This small shaft takes torque from the first planet carrier of a robot joint and drives the second stage's planets. Heights are from the carrier's rear face. The carrier has a hexagonal hole, 6 mm across flats, up to 3.3 mm; a 7 × 11 × 2.5 mm ball bearing follows directly and must locate the shaft. The three planets, 27 teeth of module 0.5 and 20°, stand 11.25 mm off the axis between 6.35 and 13.85 mm. A second bearing, 5 × 9 × 2.5 mm, begins at 14.4 mm; the shaft enters it blind at assembly and must not load its balls. A slower rod of 1.97 mm passes along the axis without touching. Peak torque is 5.4 N m, and 3,000 shafts are needed yearly.

The planets' pitch radius is 6.75 mm, which leaves 4.5 mm for the sun: 18 teeth. At peak each mesh carries 5,400 / (3 × 4.5) = 400 N, and the root sees about 345 MPa. That asks for case-hardened 16MnCr5.

The sun is separate from the carrier because a hob could not run out beside it. Here it runs out over a 7.7 mm collar, just under the 7.75 mm root circle. The collar stands on the lower bearing's inner ring and locates the shaft.

The hexagon is 0.02 mm over its hole for a press fit. With the 2.4 mm bore it sees about 135 MPa in torsion. The upper journal is 4.99 mm, so it slides into its bearing, and the teeth stop 0.2 mm short of that bearing, so the shaft floats there.

The part in CadQuery (millimetres):

```python
"""Output sun."""

import math
import cadquery as cq

CLAMP = 0.15  # the cap stands so far off the barrel, so that its screws clamp the main bearing's outer ring
COVER_H, PLATE_H, BARREL_H, CAP_H = 6.5, 5, 35 - CLAMP, 8.2
EDGE = 0.2
LEAD = 0.3
PRESS = 0.02
SLIDE = 0.01  # f6: a journal is so much under a ball bearing's bore that must slide on it
CAP_LIP = 1.2
MAIN_BEARING = (35, 46, 5)  # crossed rollers: bore, outside, width
SHOULDER_H = 1.2
BACK_PLATE_T = 3
PRESSURE_ANGLE = 20
OUT_MODULE = 0.5
OUT_SUN = 18
OUT_FACE = 7.5
WASHER, END_PLAY = (4.05, 8, 0.5), 0.1  # DIN 988
CARRIER_T = 2.4
CARRIER_GAP = 0.4
HEX = 6
UPPER_SUN_BEARING = (5, 9, 2.5)
LOWER_SUN_BEARING = (7, 11, 2.5)
SUN_BORE, SUN_STEP = 2.4, 0.2  # the lower bearing locates the output sun, which floats by SUN_STEP in the upper one
OUT_SUN_D = OUT_MODULE * (OUT_SUN + 2)
WASHER_T = WASHER[2]
OUT_BAY_H = OUT_FACE + 2 * WASHER_T + END_PLAY
PLATE_Z = COVER_H
BARREL_Z = PLATE_Z + PLATE_H
CAP_Z = BARREL_Z + BARREL_H + CLAMP
RETAINER_Z = CAP_Z + CAP_H - CAP_LIP
MAIN_BEARING_Z = RETAINER_Z - MAIN_BEARING[2]
FLANGE_Z = MAIN_BEARING_Z - SHOULDER_H - OUT_BAY_H
BACK_PLATE_Z = FLANGE_Z - BACK_PLATE_T
CARRIER_Z = BACK_PLATE_Z - CARRIER_GAP - CARRIER_T
SUN_FOOT = FLANGE_Z - CARRIER_Z
HEX_L = SUN_FOOT - LOWER_SUN_BEARING[2]
SUN_TOP = SUN_FOOT + OUT_BAY_H
OUT_SUN_H, SUN_JOURNAL = SUN_TOP + UPPER_SUN_BEARING[2], UPPER_SUN_BEARING[0] - SLIDE
OUTPUT_SUN = ([(LOWER_SUN_BEARING[0], 0, LEAD), (LOWER_SUN_BEARING[0], SUN_FOOT), (7.7, SUN_FOOT), (7.7, SUN_FOOT + SUN_STEP),
               (OUT_SUN_D, SUN_FOOT + SUN_STEP, EDGE), (OUT_SUN_D, SUN_TOP - SUN_STEP, EDGE),
               (SUN_JOURNAL, SUN_TOP - SUN_STEP), (SUN_JOURNAL, OUT_SUN_H, EDGE)], [(SUN_BORE, 0), (SUN_BORE, OUT_SUN_H)])


def polar(radius, angle):
    return radius * math.cos(math.radians(angle)), radius * math.sin(math.radians(angle))


def section(outside, inside):
    """The half section of a turned shape as (radius, height), with the chamfers drawn out."""
    corners = [*outside, *inside[::-1]]
    points = [cq.Vector(c[0] / 2, c[1]) for c in corners]
    drawn = []
    for k, (corner, p) in enumerate(zip(corners, points)):
        beside = (points[k - 1], points[(k + 1) % len(points)])
        drawn += [p + (q - p).normalized() * corner[2] for q in beside] if len(corner) > 2 else [p]
    return [(p.x, p.y) for p in drawn]


def flank(module, teeth, shift, backlash, root, tip, steps=4):
    """One flank of the tooth that stands on +x, from root to tip, as (radius, degrees)."""
    alpha = math.radians(PRESSURE_ANGLE)
    base = module * teeth / 2 * math.cos(alpha)
    half = (math.pi / 2 + 2 * shift * math.tan(alpha) - backlash / module) / teeth + math.tan(alpha) - alpha
    first, last = (math.sqrt(max((r / base) ** 2 - 1, 0)) for r in (root, tip))
    rolls = [first + (last - first) * k / steps for k in range(steps + 1)]
    return [(base * math.hypot(1, t), math.degrees(half - t + math.atan(t))) for t in rolls]


def toothed(module, teeth, shift=0, backlash=0, dedendum=1.25, addendum=1.1):
    """The outline of a spur gear; the turned blank trims its tips."""
    root, tip = module * (teeth / 2 + shift - dedendum), module * (teeth / 2 + shift + addendum)
    side = flank(module, teeth, shift, backlash, root, tip)
    (foot, wide), step = side[0], 360 / teeth
    undercut = foot > root + 0.001
    outline = cq.Workplane("XY").moveTo(*polar(root if undercut else foot, -wide))
    for at in (k * step for k in range(teeth)):
        rising = [polar(r, at - a) for r, a in side]
        falling = [polar(r, at + a) for r, a in side[::-1]]
        if undercut:
            outline = outline.lineTo(*rising[0])
        outline = outline.spline(rising[1:], includeCurrent=True)
        outline = outline.lineTo(*falling[0]).spline(falling[1:], includeCurrent=True)
        if undercut:
            outline = outline.lineTo(*polar(root, at + wide))
        if at < (teeth - 1.5) * step:
            outline = outline.lineTo(*polar(root if undercut else foot, at + step - wide))
    return outline.close()


blank = cq.Workplane("XZ").polyline(section(*OUTPUT_SUN)).close().revolve(360, (0, 0, 0), (0, 1, 0))
around_hex = (
    cq.Workplane("XY")
    .circle(OUT_SUN_D / 2)
    .polygon(6, (HEX + PRESS) / math.cos(math.radians(30)))
    .extrude(HEX_L)
)
sun = blank.intersect(toothed(OUT_MODULE, OUT_SUN).extrude(OUT_SUN_H)).cut(around_hex)

result = sun
```
